Please design the wheel that takes the motor's speed down 5:1 in a servo gearbox. Its driver has 10 teeth, module 0.3, pressure angle 20° and profile shift +0.4, on an axis 9.00 mm away, with teeth from 0.1 to 2.3 mm above the case deck, which is the datum for heights. The wheel sits on the plain stub of the next pinion, 2.73 ± 0.005 mm across, which begins 0.5 mm above the deck; the two must turn as one. The following wheel overlaps it, with its underside at 2.4 mm, and end play and rocking can use up 0.5 mm between them. A wall of the case stands 7.93 mm from the wheel's axis. At stall the driver gives 7 mN·m; top speed of the wheel is about 3,200 rpm. Greased, 0 to 55 °C around the servo. 100,000 a year.

The ratio sets 50 teeth. With the driver shifted by +0.4, a shift of −0.4 here keeps the 9.00 mm centres, and the tips come to 7.68 mm radius, 0.25 mm inside the case wall. Backlash of 0.06 mm is taken off this wheel's teeth, which leaves the small driver's teeth at full thickness.

The tooth force at stall is 7 / 1.5 = 4.7 N. The shift and the backlash thin the teeth, which brings their form factor down to 0.26. On a 1.2 mm face that is 4.7 / (1.2 × 0.3 × 0.26) = 50 MPa at the root, so brass C360, turned from bar and hobbed, is ample.

The 1.2 mm thickness also comes from the room above. Starting at 0.5 mm, the wheel ends at 1.7 mm and leaves 0.7 mm to the next wheel, more than the 0.5 mm that play can use.

The 2.70 mm bore is a 0.03 mm press on the stub, which carries the torque without a key. The bore is reamed to H7 (+0.010 / 0), so that the press stays between 0.015 and 0.035 mm.

CAD program (CadQuery, mm):

```python
"""First wheel. z = 0 is its underside, 0.5 mm above the case deck; +z points away from the deck."""

import math
import cadquery as cq

PRESSURE_ANGLE = 20
STAGES = ((0.3, 10, 50, 0.4, -0.4, 0.06), (0.3, 11, 52, 0.35, -0.35, 0.06), (0.4, 10, 37, 0.4, -0.27, 0.04), (0.5, 13, 32, 0.25, -0.25, 0.04))
FIRST_T, FIRST_BORE = 1.2, 2.7


def tip_radius(module, teeth, shift, _backlash):
    return module * (teeth / 2 + 1 + shift)


def toothed(module, teeth, shift, backlash):
    """Outline of an involute spur gear with a tooth on +x."""
    pressure = math.radians(PRESSURE_ANGLE)
    pitch = module * teeth / 2
    base, tip, root = pitch * math.cos(pressure), tip_radius(module, teeth, shift, backlash), pitch - module * (1.25 - shift)
    thickness = module * (math.pi / 2 + 2 * shift * math.tan(pressure)) - backlash

    def half_tooth(r):
        roll = math.acos(min(base / r, 1))
        return thickness / (2 * pitch) + math.tan(pressure) - pressure - math.tan(roll) + roll

    def at(r, turn):
        return r * math.cos(turn), r * math.sin(turn)

    start = max(base, root + 0.25 * module)  # where the flank leaves the root fillet
    radii = [start + (tip - start) * f for f in (0, 0.15, 0.4, 0.7, 1)]
    flank, spread, step = half_tooth(start), 0.22 * module / root, 2 * math.pi / teeth
    fillet_r, fillet_turn = root + 0.35 * (start - root), flank + 0.3 * spread
    outline = cq.Workplane("XY").moveTo(*at(root, -flank - spread))
    for middle in (k * step for k in range(teeth)):
        rising = [at(r, middle - half_tooth(r)) for r in radii]
        falling = [at(r, middle + half_tooth(r)) for r in reversed(radii)]
        outline = (
            outline.threePointArc(at(fillet_r, middle - fillet_turn), rising[0])
            .spline(rising[1:], includeCurrent=True)
            .threePointArc(at(tip, middle), falling[0])
            .spline(falling[1:], includeCurrent=True)
            .threePointArc(at(fillet_r, middle + fillet_turn), at(root, middle + flank + spread))
            .threePointArc(at(root, middle + step / 2), at(root, middle + step - flank - spread))
        )
    return outline.close()


def wheel_of(stage):
    module, _, teeth, _, shift, backlash = STAGES[stage]
    return module, teeth, shift, backlash


stage = 0
thickness = FIRST_T
bore = FIRST_BORE

wheel = toothed(*wheel_of(stage)).extrude(thickness)
wheel = wheel.cut(cq.Workplane("XY").circle(bore / 2).extrude(thickness))

result = wheel
```
